We need the frame of a palm-sized quadcopter, 3,000 a year, as light as it can be. The datum is the centre of its top face, with y to the rear.

- Motors stand at (±27, ±27), each on three M1.4 screws from below on a 6.6 mm circle, one of them outward on the diagonal. A 3 mm clip spins below each motor, and an anvil must reach the shaft from underneath.
- M1.4 screws for the board stack rise at 18.03 mm from the centre on both axes. A battery holder hangs on M1.4 screws at (±8.5, ±8.5).
- Sockets reach below the top face: 3.2 x 5.5 mm at (±2.9, ±12.2) and 2.9 x 6 mm at (-12.2, -0.7). Two 1.3 mm leads drop at (-11, 6) and (-13.3, 4.3).
- A soft bumper, slot 2.2 mm wide and 4.2 mm deep, pushes on from 5.5 mm outside each motor's axis.

Loads: 10 N upward at one motor, 25 N inward along an arm. Propellers blow down on the arms.

A flat plate does all of this, so it is milled from 2 mm sheet. The knock decides material and thickness. With a strut about 2 mm wide at its root and a 25 mm lever, 10 N on one strut alone gives 10 x 25 / 1.33 = 188 MPa. 7075-T6 yields near 500 MPa. At 1 mm thick the stress would be four times as high, past that yield.

Each arm is two struts with a tie between them, which leaves the propeller's wash a way through. The stack and cradle holes are tapped, and 2 mm holds more than six turns of M1.4, so no nuts are needed. The motor holes are 1.5 mm clear, round a 3.5 mm hole for clip and anvil.

Windows at the ends and sides let sockets and battery leads through. Their corners have radii of 0.9 or 1.6 mm, so a small cutter fits. Each arm ends in a 2.4 mm tongue with a 2.8 mm bulb, which keeps the bumper on.

The part in CadQuery (millimetres):

```python
"""Plate. z = 0 is its underside; the top face, the brief's datum, lies at z = 2."""

from math import cos, hypot, radians, sin, sqrt
import cadquery as cq

M14 = 1.4
M14_CLEAR = 1.5
MOTOR_XY = 27  # the four rotors stand on a 54 mm square
PATTERN = 25.5  # whoop board pattern, turned 45 degrees
POST = PATTERN / sqrt(2)
POSTS = [(0, -POST), (POST, 0), (0, POST), (-POST, 0)]
ROTORS = {"front left": (1, -1, 1, -90, 5), "rear left": (1, 1, -1, 90, 81), "rear right": (-1, 1, 1, 90, 0), "front right": (-1, -1, -1, -90, 73)}
CRADLE_XY = 8.5
CRADLE_HOLES = [(sx * CRADLE_XY, sy * CRADLE_XY) for sx in (1, -1) for sy in (1, -1)]
PLATE_T, LOBE_R, PAD_LOBE_R, RELIEF_D = 2, 3.2, 2.4, 3.5
MOTOR_PCD = 6.6  # three M1.4 on a 6.6 mm circle, the 1002 motor's standard mount
ARM_EDGE = [(0, 0), (0, 17.6), (6.6, 17.6), (12, 20.1), (24.5, 27.4), (27.4, 23), (15.6, 6.2), (18.6, 2.6), (18.6, 0)]
ARM_WINDOWS = [[(13.8, 7.7), (17.5, 13), (14, 18.6), (8.1, 15.5), (8.1, 13.2)], [(19.1, 15.3), (23.3, 21.2), (21.4, 23), (16.2, 19.9)]]
SIDE_WINDOW = [(8.2, 0), (8.2, 5.4), (12, 8), (15, 4.2), (15, 0)]
END_WINDOW = [(0, 8.2), (4.6, 8.2), (6.3, 9.8), (6.3, 15.6), (0, 15.6)]
CENTRE_HOLE = 10
WINDOW_R, BLEND_R = 0.9, 1.6
HORN_END, HORN_W = 5.5, 5.2  # along the arm from the motor's axis
TONGUE_END, TONGUE_W, TONGUE_R, TONGUE_BULB = 9.6, 2.4, 0.8, 2.8  # its bulb keeps the bumper on


def polar(radius, angle):
    return radius * cos(radians(angle)), radius * sin(radians(angle))


def prism(points):
    return cq.Workplane("XY").polyline(points).close().extrude(PLATE_T)


def rounded(points, radius):
    """A polygon with all its corners rounded."""
    return prism(points).edges("|Z").fillet(radius)


def corners(shape):
    """The vertices at which an outline has a kink."""
    edges = shape.Edges()

    def kinked(vertex):
        ways = [edge.tangentAt(end) for edge in edges for end in (0, 1) if (edge.positionAt(end) - vertex.Center()).Length < 1e-4]
        return len(ways) == 2 and abs(ways[0].dot(ways[1])) < 0.9995
    return [vertex for vertex in shape.Vertices() if kinked(vertex)]


def arm_place(sx, sy, z=0):
    """On a motor's axis, with x pointing out along its arm."""
    return cq.Location((sx * MOTOR_XY, sy * MOTOR_XY, z), (0, 0, 1), sy * (90 - 45 * sx))


MOTOR_HOLES = [polar(MOTOR_PCD / 2, angle) for angle in (0, 120, 240)]
ARMS = [arm_place(sx, sy) for sx, sy, *_ in ROTORS.values()]
PLATE_HOLES = [(arm * cq.Location(cq.Vector(*hole))).toTuple()[0][:2] for arm in ARMS for hole in MOTOR_HOLES]
PLATE_THREADS = POSTS + CRADLE_HOLES


def plate_outline():
    tongue = TONGUE_END - TONGUE_BULB / 2
    pad = (
        cq.Workplane("XY").circle(MOTOR_PCD / 2 + 1).extrude(PLATE_T)
        .union(cq.Workplane("XY").pushPoints(MOTOR_HOLES).circle(PAD_LOBE_R).extrude(PLATE_T))
        .union(prism([(0, -MOTOR_PCD / 2 - 0.6), (HORN_END, -HORN_W / 2), (HORN_END, HORN_W / 2), (0, MOTOR_PCD / 2 + 0.6)]))
        .union(cq.Workplane("XY").center(tongue / 2, 0).rect(tongue, TONGUE_W).extrude(PLATE_T))
        .union(cq.Workplane("XY").center(tongue, 0).circle(TONGUE_BULB / 2).extrude(PLATE_T))
    )
    body = cq.Workplane("XY")
    for sx, sy, *_ in ROTORS.values():
        arm = prism([(sx * x, sy * y) for x, y in ARM_EDGE])
        body = body.union(arm) if body.vals() and isinstance(body.val(), cq.Shape) else arm
    for arm in ARMS:
        body = body.union(cq.Workplane(obj=pad.val().moved(arm)))
    body = body.union(cq.Workplane("XY").pushPoints(POSTS).circle(LOBE_R).extrude(PLATE_T))

    outline = cq.Face.makeFromWires(body.faces("<Z").val().outerWire()).clean()
    reach = MOTOR_XY * sqrt(2)
    outline = outline.fillet2D(BLEND_R, [v for v in corners(outline) if hypot(v.X, v.Y) < 24])
    outline = outline.fillet2D(WINDOW_R, [v for v in corners(outline) if hypot(v.X, v.Y) < reach + HORN_END - 1])
    outline = outline.fillet2D(TONGUE_R, [v for v in corners(outline) if abs(abs(v.X) - abs(v.Y)) < TONGUE_W])
    return outline.fillet2D(0.4, corners(outline))


plate = cq.Workplane(obj=plate_outline()).wires().toPending().extrude(PLATE_T)
for sx, sy, *_ in ROTORS.values():
    for window in ARM_WINDOWS:
        plate = plate.cut(rounded([(sx * x, sy * y) for x, y in window], WINDOW_R))
for side in (1, -1):
    plate = plate.cut(rounded([(side * x, y) for x, y in SIDE_WINDOW[1:-1]] + [(side * x, -y) for x, y in SIDE_WINDOW[-2:0:-1]], BLEND_R))
    plate = plate.cut(rounded([(x, side * y) for x, y in END_WINDOW[1:-1]] + [(-x, side * y) for x, y in END_WINDOW[-2:0:-1]], WINDOW_R))
for points, diameter in (
    ([(0, 0)], CENTRE_HOLE),
    ([arm.toTuple()[0][:2] for arm in ARMS], RELIEF_D),
    (PLATE_HOLES, M14_CLEAR),
    (PLATE_THREADS, M14),
):
    plate = plate.cut(cq.Workplane("XY").pushPoints(points).circle(diameter / 2).extrude(PLATE_T))

result = plate
```
